- Long edge member of a steel table on which loads of 40 t stand.
- The frame measures 3,770 × 2,060 outside; this member forms a long side and meets the end members at the corners.
- Datum: the member's middle. Seven cross joists butt against its inner face at 0, ±610, ±1,080 and ±1,550.
- Four legs stand under it at ±610 and ±1,550, each 80 wide across the member.
- A deck plate of 5 mm lies on top.
- With the table on its legs, the member carries half of 41 t, spread over its length.
- Underside 380 above the floor; deck surface at most 600.
- No open ends that hold water: tables may stand in the yard.
- 24 a year.

Spread over 3.77 m, half of 41 t is 53 kN/m. The longest free length is 1.22 m, between the two middle legs: 53 × 1.22² / 8 = 9.9 kN m. A standard box section of 160 × 80 × 6 in S355 has about 105 cm³, so it sees 94 MPa. It needs only sawing, and its 80 mm width matches the legs, so their walls line up.

The section stands on edge. With the deck plate the surface comes to 545 above the floor, under the limit of 600.

Both ends are mitred at 45°, 3,770 long outside and 3,610 inside. The corner then closes against an end member of the same section, and no open tube or separate cap remains. Joists and legs butt on plain faces, so the member needs no holes or notches.

The model, in CadQuery:

```python
"""Table side."""

import cadquery as cq

TABLE_L = 3770
TABLE_TUBE = (80, 160, 6)  # EN 10219


def box_tube(width, height, length, mitred=False):
    """Along X; a mitred tube is longest at +Y."""
    wall = TABLE_TUBE[2]
    bore = (
        cq.Workplane("XY")
        .box(length, width - 2 * wall, height - 2 * wall)
        .edges("|X")
        .fillet(wall)
    )
    tube = cq.Workplane("XY").box(length, width, height).edges("|X").fillet(2 * wall).cut(bore)
    if mitred:
        envelope = (
            cq.Workplane("XY")
            .polyline(
                [
                    (-length / 2 - width / 2, width),
                    (length / 2 + width / 2, width),
                    (length / 2 - 1.5 * width, -width),
                    (-length / 2 + 1.5 * width, -width),
                ]
            )
            .close()
            .extrude(height, both=True)
        )
        tube = tube.intersect(envelope)
    return tube


result = box_tube(*TABLE_TUBE[:2], TABLE_L, mitred=True)
```
